- Seals the encoder cover of a servo motor against a flat plastic plate.
- Datum: shaft axis.
- Cover rim: 88 mm round, with a hollow neck 35.6 mm wide reaching x = -63. The neck's side walls are only 2.1 mm thick, and the cover's round opening is 68 mm across.
- Four M3 screws on a 90 mm circle at 45°, through ears 9.2 mm across, pressing with 500 N each.
- The plate has a bead 0.2 mm high and 1 mm wide, on a 73.5 mm circle and along the middle of the neck's walls. Only this bead needs to seal.
- Encoder parts reach a radius of 31.5 mm inside.
- Coolant and oil mist, brief immersion.
- 6,000 needed a year.

The bead is 0.2 mm high, so a 1 mm sheet is squeezed by a fifth under it and hardly loaded elsewhere. That suits the light screws. I use nitrile for the oil and coolant, cut on a steel-rule die.

The outline follows the rim, the ears and the neck, so the gasket can be laid in place by eye.

The 69 mm opening clears the encoder by 3 mm all round and keeps its edge about 2 mm inside the bead. I leave the neck's part solid. Cut out, it would become two strips about 2 mm wide, which could slip off the 1 mm bead during assembly. Solid, it lies flat on the plate and blocks nothing, since the wires pass above it.

Four 3.2 mm holes fit closely round the screws and hold the gasket in position.

The model, in CadQuery:

```python
"""Cover gasket."""

from math import cos, radians, sin
import cadquery as cq

GASKET_T = 1
RIM_D = 88
CUP_D = 72
COVER_PCD = 90
COVER_EAR_D = 9.2
NECK_END = 63
NECK_TOP_W = 35.6


def polar(r, angle):
    return r * cos(radians(angle)), r * sin(radians(angle))


def ring_of(r, count, start=0):
    return [polar(r, start + 360 * k / count) for k in range(count)]


COVER_SPOTS = ring_of(COVER_PCD / 2, 4, 45)


def cover_plate(ear_d, thickness):
    ears = cq.Workplane("XY").pushPoints(COVER_SPOTS).circle(ear_d / 2).extrude(thickness)
    neck = cq.Workplane("XY").center(-NECK_END / 2, 0).rect(NECK_END, NECK_TOP_W).extrude(thickness)
    return (
        cq.Workplane("XY")
        .circle(RIM_D / 2)
        .extrude(thickness)
        .union(ears)
        .union(neck)
        .edges("|Z")
        .filter(lambda e: abs(e.Center().y) > 0.01)
        .fillet(1)
    )


gasket = (
    cover_plate(COVER_EAR_D + 0.2, GASKET_T)
    .faces(">Z")
    .workplane(origin=(0, 0, 0))
    .hole(CUP_D - 3)
    .faces(">Z")
    .workplane(origin=(0, 0, 0))
    .pushPoints(COVER_SPOTS)
    .hole(3.2)
)

result = gasket
```
